- Knocks stuck soil off a rolling drum and keeps the two frame arms from spreading.
- Datum: the drum's axis, at the middle of its width.
- Drum: 336 mm in diameter and 500 mm wide, with 30 mm rounded shoulders and a raised band 339.6 mm across at the middle. Soil may ride round no more than 10 mm thick.
- Arms: round tubes, 20.6 mm, in a plane through the axis, 277 mm either side of the middle. Each has a 6.6 mm hole for an M6 bolt, square to that plane and 188 mm from the axis. The part lies on top of the tubes.
- The arms' spacing must be adjustable by a few millimetres before tightening.
- The roller passes a 650 mm gate.
- Mud, stones and rain; 15,000 a year.

A flat strip does both jobs, so this is 3.04 mm S235 steel, pierced and blanked in one stroke and powder coated.

Its width sets the gap. At 30 mm wide and centred on the bolts, the front edge lies 173 mm along the arms and 10.3 mm above their plane, or 173.3 mm from the axis. That clears the raised band by 3.5 mm and the flat of the drum by 5.3 mm, within the 10 mm allowed for soil. Over the shoulders the gap passes 10 mm, a miss. The front edge must gain a horn at each end, reaching 35 mm further towards the axis, with its inner side curved to a 35.3 mm radius about the shoulder's centre; that keeps it 5.3 mm off the 30 mm shoulder. The edge is left square to knock clods off.

The length is 578 mm, which covers the drum and both arms and passes the gate. Each end has a slot, 9.6 x 6.6 mm, lying along the strip. An M6 bolt can move 3.6 mm in it, so the arms can be set before the bolts clamp them. The slots end 7.2 mm from the strip's ends, over two thicknesses.

The part in FreeCAD (millimetres):

```python
"""Scraper.

The origin is the middle of the strip's underside, 188 mm along the arms from the drum's axis
and 10.3 mm above the arms' plane. X runs along the drum's axis and Z points away from the tubes.
"""

import FreeCAD as App
import Part
from FreeCAD import Vector

ARM_X = 277  # from the drum's middle to each arm's axis
SCRAPER_L = 578
SCRAPER_W = 30
SCRAPER_T = 3.04
SCRAPER_CORNER_R = 3
SCRAPER_SLOT = 9.6  # the arms are drawn up to the drum's end play before the bolts are tightened
BOLT_HOLE = 6.6

scraper = Part.makeBox(
    SCRAPER_L, SCRAPER_W, SCRAPER_T, Vector(-SCRAPER_L / 2, -SCRAPER_W / 2, 0)
)
corners = [e for e in scraper.Edges if abs(e.tangentAt(e.FirstParameter).z) > 0.99]
scraper = scraper.makeFillet(SCRAPER_CORNER_R, corners)

r = BOLT_HOLE / 2
slots = []
for x in (-ARM_X, ARM_X):
    x1 = x - SCRAPER_SLOT / 2 + r
    x2 = x + SCRAPER_SLOT / 2 - r
    outline = [
        Part.LineSegment(Vector(x1, -r, 0), Vector(x2, -r, 0)),
        Part.Arc(Vector(x2, -r, 0), Vector(x2 + r, 0, 0), Vector(x2, r, 0)),
        Part.LineSegment(Vector(x2, r, 0), Vector(x1, r, 0)),
        Part.Arc(Vector(x1, r, 0), Vector(x1 - r, 0, 0), Vector(x1, -r, 0)),
    ]
    wire = Part.Wire([c.toShape() for c in outline])
    slots.append(Part.Face(wire).extrude(Vector(0, 0, SCRAPER_T)))

result = scraper.cut(slots)
Part.show(result)
```
